Two of these hold a dock bumper together, which makes 8,000 a year. Each passes through a steel plate, a row of squeezed rubber pads and a second steel plate.

From the outer face of the first plate, the first plate runs from 0 to 7.9 mm, the rubber to 160.3 mm and the second plate to 168.3 mm. All holes are 20.6 mm. Beyond either outer face there is 15.8 mm of room, because the fitter's washers must pass.

The first plate is fixed to it before any rubber is fitted. The pads and the second plate then slide on from the far end, and a press holds them closed while you secure that end. Heat there would scorch the rubber.

In service it carries 4 kN of tension, and 5.3 kN sideways spread over the rubber's length. It must not bend for good or work loose outdoors.

Sideways load sets the diameter. Treated as a simply supported beam over 152.4 mm, a 19.05 mm bar sees 148 MPa in bending and 14 MPa in tension. That is 0.47 of yield in S355, which also welds well. A 15.9 mm bar would reach about 0.77.

The first end can take heat, so it is welded. It stays as sawn and stands 4 mm out of the plate to give the fillet a side to hold.

The far end is threaded 3/4-10 UNC for a thin lock nut, 10.7 mm high. A full-height nut of 16.3 mm wouldn't fit the room. A 15 mm tail leaves 4.3 mm beyond the nut, including a 1.6 mm chamfer that leads in the pads and the nut. The 18 mm thread starts 3 mm inside the second plate's outer face, so plain shank carries most of the bearing there and no thread touches rubber once the row is closed.

Total length is 187.3 mm. The bar is sawn, turned at one end only, and painted after welding.

CAD program (FreeCAD, mm):

```python
"""Tie rod. Welded end at z = 0, thread at the top."""

import FreeCAD as App
import Part
from FreeCAD import Vector

INCH = 25.4
WIDTH = 12 * INCH
ROD_D = 3 / 4 * INCH
LEG = 3 * INCH
ANGLE_T = 5 / 16 * INCH
STACK = WIDTH - 2 * LEG
ROD_OUT = 4  # stands out of the first plate, for the weld
ROD_TAIL = 15  # threaded end beyond the second plate; the fitter's 2 in washers pass it
ROD_CHAMFER = 1.6  # lead-in for pads and nut
ROD_L = ROD_OUT + STACK + 2 * ANGLE_T + ROD_TAIL

shank = Part.makeCylinder(ROD_D / 2, ROD_L - ROD_CHAMFER)
tip = Part.makeCone(
    ROD_D / 2,
    ROD_D / 2 - ROD_CHAMFER,
    ROD_CHAMFER,
    Vector(0, 0, ROD_L - ROD_CHAMFER),
)
rod = shank.fuse(tip).removeSplitter()

result = rod
Part.show(result)
```
